- The outboard half of a derailleur's chain cage: it pushes the running chain down to a smaller ring and closes the cage round the chain.
- The other half is a 2 mm plate. Its chain side must end up 13.2 mm from this part's chain side; at the tail it steps a further 2.2 mm away.
- Three 3 mm rivets join the halves. Seen from the side, the second is 9.8 mm behind and 2.1 mm above the first; the third is 74.9 mm behind and 36.5 mm below it.
- It passes over a 48 tooth ring, about 100 mm in radius at the tips, centred 110 mm below the first rivet and 2.1 mm ahead of it.
- The chain is 7.3 mm wide and must pass freely between the halves.
- Sideways push from the return spring, up to about 60 N.
- In plain view on the bike, in mud and salt. 1,000,000 a year.

At 60 N this half is lightly loaded, so 1.4 mm DC01 sheet is enough, carbonitrided against the chain's wear and then chromed. A progressive die pierces, embosses and bends it, with 1 mm bend radii.

Two bridges grow from the plate itself, one on top near the front and one at the tail, and close the cage without extra pieces. They reach across, one over the chain and one under it, and past the other half, and their legs lie on its far side, out of the chain's way, with 3.2 mm rivet holes. The tail bridge is 2.2 mm longer to follow the step.

The lower edge is hollowed to a 101 mm radius, so it follows the 48 tooth ring closely. An embossed rib, 34 mm long and 1 mm high, stiffens the front and stands toward the chain. Behind it, a slot 33 by 6 mm saves about 2 g.

The part in OpenSCAD (millimetres):

```openscad
/*
Outer plate. The cage's outer plate. Its top bridge and tail bridge reach round the inner plate and are riveted to it.

x runs inboard, toward the inner plate, y rearward and z up. The origin is on the bicycle's seat tube axis, not at the first rivet, which is at y = 2.1, z = 24.8. This plate's chain side is at x = -50.1.
*/

$fn = 96;
eps = 0.01;

function polar(r, angle, about = [0, 0]) = [about.x + r * cos(angle), about.y + r * sin(angle)];

// The point (u, v) of axes turned by angle about origin, in the outer coordinates.
function frame(origin, angle, u, v) = polar(v, angle + 90, polar(u, angle, origin));

INNER_X = -36.9;
INNER_T = 2;
INNER_BEND = 1.6;
OUTER_T = 1.4;
OUTER_BEND = 1;
CAGE_W = 13.2;
OUTER_X = INNER_X - CAGE_W - OUTER_T;
BIG_RING = [0, -85, -101];
BRIDGE_AT = [-10, 31.5];
BRIDGE_SLOPE = 17.5;
BRIDGE_L = 23.5;
BRIDGE_SKEW = [4.5, 2];
LEG_H = 12.5;
function bridge(u, v) = frame(BRIDGE_AT, BRIDGE_SLOPE, u, v);
TAIL_AT = [81.5, -17];
TAIL_SLOPE = -50;
TAIL_W = 10;
TAIL_RIVET = 7;
function tail(u, v) = frame(TAIL_AT, TAIL_SLOPE, u, v);
SPINE = [-30.7, -104.8, 147.3];  // centre and radius of the outer plate's top edge, from bridge to tail
STEP_ANGLE = 25;
STEP_FLAT = 4;
STEP = (2 * INNER_BEND + INNER_T) * (1 - cos(STEP_ANGLE)) + STEP_FLAT * sin(STEP_ANGLE);
RIVET_HOLE = 3.2;
RIVETS = [
    concat(INNER_X, bridge(9.5, -10)),
    concat(INNER_X, bridge(19.5, -11)),
    concat(INNER_X + STEP, tail(-TAIL_RIVET, 0))
];
OUTER_RIB = [[18, 22.5], -9, 34, 3, 1];  // middle, slope, length, width, height
OUTER_SLOT = [[54, 7.5], -33, 33, 6];  // middle, slope, length, width

// The direction of the outward normal of the common tangent from circle a to circle b.
function tangent(a, b) =
    atan2(b.y - a.y, b.x - a.x) - acos((a[2] - b[2]) / norm([b.x - a.x, b.y - a.y]));

// Points along an arc of circle c (centre x, centre y, radius), with finer facets on large radii.
function arc(c, start, turn) =
    let (n = max(1, ceil(max($fn, 4 * abs(c[2])) * abs(turn) / 360)))
    [for (i = [0 : n]) polar(c[2], start + turn * i / n, c)];

// The points of an outline, counter-clockwise round points [x, y] and arcs [centre x, centre y, radius; negative if hollow], joined by tangents.
function outline(corners) =
    let (
        circles = [for (c = corners) concat(c, 0)],
        n = len(circles),
        normals = [for (i = [0 : n - 1]) tangent(circles[i], circles[(i + 1) % n])]
    )
    [for (i = [0 : n - 1])
        let (
            c = circles[i],
            before = normals[(i + n - 1) % n],
            turn = (normals[i] - before + 720) % 360 - (c[2] < 0 ? 360 : 0)
        )
        each (c[2] == 0 ? [[c.x, c.y]] : arc(c, before, turn))
    ];

// A square bend on the edge a to b of a panel that stands t thick on the xy plane. Puts its children on the flange's plane: x along the edge, y away from it.
module fold(a, b, t, r, up = true) {
    height = up ? t + r : -r;  // of the bend's axis above the plane
    translate([a.x, a.y, 0]) rotate(atan2(b.y - a.y, b.x - a.x)) {
        rotate([90, 0, 90])
            linear_extrude(norm(b - a))
                translate([0, height])
                    rotate(up ? 0 : -90)
                        polygon([
                            each arc([0, 0, r + t], 180, 90),
                            [eps, -r - t],
                            [eps, -r],
                            each arc([0, 0, r], 270, -90),
                            [-r, eps],
                            [-r - t, eps]
                        ]);
        translate([0, up ? -r : -r - t, height])
            rotate([up ? 90 : -90, 0, 0])
                children();
    }
}

// A flat plate t thick.
module panel(t, corners) {
    linear_extrude(t) polygon(outline(corners));
}

// The corners of a tab with a rounded end.
function lug(width, length, r) =
    [[0, 0], [width, 0], [width - r, length - r, r], [r, length - r, r]];

// The form of an embossed guide rib, with walls at 45 degrees that run on by eps below its base.
module rib(middle, slope, length, width, height) {
    fillet = width / 3 + height;
    translate(middle) rotate(slope)
        hull()
            for (x = [-1, 1], y = [-1, 1])
                translate([
                    x * (length / 2 + height - fillet),
                    y * (width / 2 + height - fillet),
                    -eps
                ])
                    cylinder(h = height + eps, r1 = fillet + eps, r2 = fillet - height);
}

module outer_rib() {
    rib(OUTER_RIB[0], OUTER_RIB[1], OUTER_RIB[2], OUTER_RIB[3], OUTER_RIB[4]);
}

module slot(middle, slope, length, width, t) {
    translate([middle.x, middle.y, -eps]) rotate(slope)
        linear_extrude(t + 2 * eps)
            hull()
                for (x = [-1, 1])
                    translate([x * (length - width) / 2, 0]) circle(d = width);
}

t = OUTER_T;
r = OUTER_BEND;
span = CAGE_W + INNER_T - 2 * r;
top = [bridge(BRIDGE_L, -t - r), bridge(0, -t - r)];
end = [tail(0, -TAIL_W / 2), tail(0, TAIL_W / 2)];
far = [[BRIDGE_L - BRIDGE_SKEW[0], span], [-BRIDGE_SKEW[1], span]];

module plate() {
    difference() {
        panel(t, [
            each end, SPINE, each top,
            [-7, 26.5, 2], [-7.3, 20.2, -3], [0.8, 19.7, 3.5], BIG_RING
        ]);
        outer_rib();
        slot(OUTER_SLOT[0], OUTER_SLOT[1], OUTER_SLOT[2], OUTER_SLOT[3], t);
    }
    translate([0, 0, t]) outer_rib();
}

module top_bridge() {
    fold(top[0], top[1], t, r) {
        union() {
            panel(t, [[0, 0], [BRIDGE_L, 0], each far, [-8.5, 5.6, -9.7]]);
            fold(far[0], far[1], t, r, up = false)
                panel(t, lug(far[0].x - far[1].x, LEG_H, 3));
        }
    }
}

module tail_bridge() {
    fold(end[0], end[1], t, r) {
        union() {
            panel(t, [[0, 0], [TAIL_W, 0], [TAIL_W, span + STEP], [0, span + STEP]]);
            fold([TAIL_W, span + STEP], [0, span + STEP], t, r, up = false)
                panel(t, [[0, 0], [TAIL_W, 0], [TAIL_W / 2, TAIL_RIVET, TAIL_W / 2]]);
        }
    }
}

difference() {
    translate([OUTER_X, 0, 0]) rotate([90, 0, 90]) {
        plate();
        top_bridge();
        tail_bridge();
    }
    for (at = RIVETS)
        translate(at) rotate([90, 0, 90])
            translate([0, 0, INNER_T - eps])
                cylinder(h = t + 2 * eps, d = RIVET_HOLE);
}
```
